When a stall gate shuts, a round buffer on each side plate meets a post. The plate is only 5 mm mild steel, and it needs help where the buffer's M12 screw passes through.

Datum: the screw's axis, in a 13 mm hole.
- The plate's free rear edge lies 20 mm behind it.
- A 33.7 mm rim tube, welded along the plate, has its near side 38 mm below.
- The post touches the buffer 67 mm outward from the plate's outer face, and pushes backward with up to 2,300 N, when one buffer takes it all.
- The inner face is free for the reinforcement, and the screw's lock nut, 18 mm across flats, sits there.

Hosing and manure are normal. Quantity: 800 a year.

The push bends the plate about an upright line: 2,300 N × 67 mm = 154 N m. A 70 mm strip of the plate alone, less the hole, has 57 × 5² / 6 = 237 mm³, so it would reach 650 MPa and yield.

A doubling pad of 6 mm S235 is laser-cut and welded on all round, so that plate and pad bend as one piece of 11 mm: 154,000 / (57 × 11² / 6) = 134 MPa.

That holds at the screw, but not where the pad ends. The moment runs on undiminished, and a 70 mm strip of bare plate has 70 × 5² / 6 = 292 mm³: 154,000 / 292 = 528 MPa, over twice its yield of 235 MPa. So a pad welded to the plate alone is not enough. Along its lower edge, the 3 mm gap to the rim is therefore filled with weld to the pad's full 6 mm, so that the tube takes the moment. With its wall of 2.6 mm the tube has 1,835 mm³: 154,000 / 1,835 = 84 MPa. The weld runs straight for 60 - 2 × 8 = 44 mm between the pad's corners, and passes the moment on at 154,000 / (6 × 44² / 6) = 80 MPa. The model shows no welds, but a comment in it calls for this one.

It is 60 × 70 mm. The hole is off centre, 17 mm from the rear edge and 43 mm from the front, because the plate ends close behind it, and the load must flow forward and down into the rim. At the rear and at the rim 3 mm stay free for the weld. Corners of 8 mm let the weld run round, and the 13 mm hole matches the plate's.

The model, in build123d:

```python
"""Buffer pad. Origin in the buffer's screw."""

from build123d import *

HOOP_D = 48.3
PLATE_BACK = 66
BUFFER_D = 44
CORE_HOLE = 13
PAD_L, PAD_W, PAD_T = 60, 70, 6  # doubles the gate plate under a buffer's nut
BUFFER_X = -(HOOP_D + BUFFER_D) / 2

with BuildPart() as pad:
    with BuildSketch():
        with Locations((-PLATE_BACK / 2 - BUFFER_X, 0)):
            RectangleRounded(PAD_L, PAD_W, 8)  # ends 3 mm short of the rim: weld fills that gap to the full PAD_T
        Circle(CORE_HOLE / 2, mode=Mode.SUBTRACT)
    extrude(amount=PAD_T)

result = pad.part
```
